- Job: the foremost cross frame of a drone's fuselage. It holds the front end of the keel beam that carries the nose leg.
- Datum: fuselage axis. The skin's inside radius is about 157 mm, with a flat floor 144 mm below the axis. The lower skin reaches up to about axis height.
- The keel's end face, 42 mm wide and 12 high, stands on the floor behind the frame, with M4 threads 16 mm to each side and 138 below the axis. A hard landing pushes it up with 1,700 N.
- A gas cylinder 210 mm across, centred 21 below the axis, must slide through.
- Two battery connectors, 38 x 16 mm, lie crosswise on a 114 mm radius, 49 degrees each side of the crown. Their M3 threads are 46 apart.
- A controller's tongue, 40 x 2 mm, enters 93 above the axis. Just below it a 3 mm deck, 122 wide with its top 92 above the axis, butts on the aft face.
- A 3 mm air hose passes on the starboard side, 10 above the axis.
- 40 needed a year.

The landing load decides the material. Two M4 screws share 1,700 N, so each bears 850 / (4 x 2) = 106 MPa on a 2 mm plate. That is easy for 7075 aluminium. Plywood 4 mm thick would see 53 MPa at the holes, more than I'd trust it with.

Everything is a flat outline, so it is laser cut in one go, with no bends.

The cylinder's opening is 214 mm, 2 mm clear all round. Below it a web about 16 mm high takes the keel's two 4.2 mm holes. The rim is bonded into the lower skin: some 500 mm of edge x 2 mm spreads 1,700 N at about 1.7 MPa.

The connector seats are 0.4 mm larger than the connectors, which are held by their screws. The tongue's slot is 40.4 x 3.2 mm. Each flank has a 30 and a 22 mm hole, which save mass; the hose uses one of the larger pair. The plate ends 111 mm above the axis.

The model, in CadQuery:

```python
"""Bow frame."""

import math
import cadquery as cq

SIDES = (1, -1)
SKIN = 1
BOND = 0.15  # glue line
AXIS_Z, BELLY_Z = 387, 242
PLY = 3
KEEL_SCREWS = (16, 249)
FRAME_T = 2  # the bow frame takes the nose leg, and is aluminium
FRAME_TOP = 498
DECK_Z = 476
TANK_Z = 366
CRADLE_BORE = 214
CELL_EAR_T = 2
PACK_PLUG = (38, 16, 16)
PACK_PLUG_R = 114
PACK_PLUG_ANGLE = 49
PACK_PLUG_SCREWS = 46
FLOOR_Z = BELLY_Z + SKIN + BOND
DECK_TOP = DECK_Z + PLY

# Centres and diameters of the frame's lightening and cable holes
WINDOWS = [(133, 10, 30), (126, 43, 22)]

radius = 157.275  # inside the hull's skin and glue line
floor, top = FLOOR_Z - AXIS_Z, FRAME_TOP - AXIS_Z
floor_y, top_y = (math.sqrt(radius ** 2 - z ** 2) for z in (floor, top))

# In the frame's plane, x is to port and y is up
frame = (
    cq.Workplane("XY")
    .moveTo(-floor_y, floor)
    .lineTo(floor_y, floor)
    .threePointArc((radius, 0), (top_y, top))
    .lineTo(-top_y, top)
    .threePointArc((-radius, 0), (-floor_y, floor))
    .close()
    .extrude(FRAME_T)
)

for y, z, d in WINDOWS:
    frame = frame.cut(
        cq.Workplane("XY").pushPoints([(y, z), (-y, z)]).circle(d / 2).extrude(FRAME_T)
    )

frame = frame.cut(
    cq.Workplane("XY").center(0, TANK_Z - AXIS_Z).circle(CRADLE_BORE / 2).extrude(FRAME_T)
)

# x runs along each plug
pack_plug_seat = (
    cq.Workplane("XY")
    .rect(PACK_PLUG[0] + 0.4, PACK_PLUG[1] + 0.4)
    .extrude(FRAME_T)
    .edges("|Z")
    .fillet(2)
    .union(cq.Workplane("XY").rarray(PACK_PLUG_SCREWS, 1, 2, 1).circle(1.7).extrude(FRAME_T))
    .translate((0, PACK_PLUG_R, 0))
)
for side in SIDES:
    frame = frame.cut(pack_plug_seat.rotate((0, 0, 0), (0, 0, 1), -side * PACK_PLUG_ANGLE))

# for the keel's screws
frame = frame.cut(
    cq.Workplane("XY")
    .pushPoints([(side * KEEL_SCREWS[0], KEEL_SCREWS[1] - AXIS_Z) for side in SIDES])
    .circle(2.1)
    .extrude(FRAME_T)
)

# for the tongue of the cell's controller
frame = frame.cut(
    cq.Workplane("XY")
    .center(0, DECK_TOP + CELL_EAR_T / 2 - AXIS_Z)
    .rect(40.4, PLY + 0.2)
    .extrude(FRAME_T)
)

result = frame
```
